- Idle roller that presses two rubber gaskets into a window profile passing below it. The profile turns it.
- Datum: inner face of the front side plate; the rear plate's inner face is at 136 mm.
- Fixed axle with two 6001 bearings (12 x 28 x 8), their outer faces at 4 and 132 mm. The axle's shoulders hold the inner rings.
- The side plates reach 43 mm below the axis. Downstream, the nearest part stands 58 mm from the axis.
- Profiles lie between 4 and 109 mm.
- A 3 mm round belt at 128 mm drives a 24 mm roller at pitch radius 11.5 mm. That roller's surface must run about 1% faster than the profile.
- 590 N, up to 0.7 m/s, 10 to 35 °C. Painted and white profiles must not be marked.
- The roller rides on a slide that should stay light.
- 25 a year.

The roller must reach below the side plates' 43 mm and stay inside 58 mm, so I choose a 50 mm radius. It then stands 7 mm proud of the plates.

Acetal does not mark the profile, and the roller weighs about 1.3 kg where steel would weigh over 7. At worst the whole load sits at 4 mm, and the front bearing carries 590 x 124 / 120 = 610 N; over 28 x 8 mm that is 2.7 MPa, which acetal bears well.

It is turned from rod, 128 mm long, with a 27.92 mm press seat in each end. The seats are 8.3 mm deep for 8 mm bearings. Those 0.3 mm gaps let the plastic grow: from 20 to 35 °C the 111 mm between the seats lengthens by 0.18 mm.

The belt groove lies 4 mm from the rear end, clear of the profiles. Its 48.5 mm pitch radius gives 48.5 / 11.5 x 12 / 50 = 1.01, the lead asked for.

The part in build123d (millimetres):

```python
"""Pressure roller.

z runs along the axis to the rear, from the roller's front end; the front side plate's inner face lies at z = -4.
YOKE_Y and BELT_Y are the places of that face and of the belt, measured from the front of the machine's stand.
"""

from build123d import *

ACETAL_PRESS = 0.08
B6001 = (12, 28, 8, 17.1)
PRESS_D = 100
PRESS_W = 128
PRESS_FLOAT = 0.3  # behind each bearing, for the acetal to grow
YOKE_Y = 82
YOKE = (129, 136, 25)
PRESS_SPACER = (YOKE[1] - PRESS_W) / 2
BELT_D, BELT_GROOVE, BELT_Y, BELT_R = 3, 3.6, 210, (48.5, 11.5)  # pitch radii: the strands run 1% ahead of the bar, and go in unstretched
LEAD_IN = 0.5


def turned(*profile, at=Location(), mode=Mode.ADD):
    """Revolves a half section, given as (radius, z), about the z of the place."""
    with BuildSketch(Plane(at) * Location(Plane.XZ)) as half:
        Polygon(*profile, align=None)
    revolve(half.sketch, Axis(Plane(at).origin, Plane(at).z_dir), mode=mode)


def belt_groove(pitch_r, z):
    """A round-bottomed groove about the z axis, in which the belt's middle lies on that radius."""
    with BuildSketch(Plane.XZ) as section:
        with Locations((pitch_r - BELT_D / 2, z)):
            SlotOverall(3 * BELT_GROOVE, BELT_GROOVE, align=(Align.MIN, Align.CENTER))
    revolve(section.sketch, Axis.Z, mode=Mode.SUBTRACT)


r, seat, w = PRESS_D / 2, (B6001[1] - ACETAL_PRESS) / 2, B6001[2] + PRESS_FLOAT
with BuildPart() as roller:
    turned((seat + LEAD_IN, 0), (r - 1, 0), (r, 1), (r, PRESS_W - 1), (r - 1, PRESS_W), (seat + LEAD_IN, PRESS_W), (seat, PRESS_W - LEAD_IN),
           (seat, PRESS_W - w), (seat - 2.5, PRESS_W - w), (seat - 2.5, w), (seat, w), (seat, LEAD_IN))
    belt_groove(BELT_R[0], BELT_Y - YOKE_Y - PRESS_SPACER)

result = roller.part
```
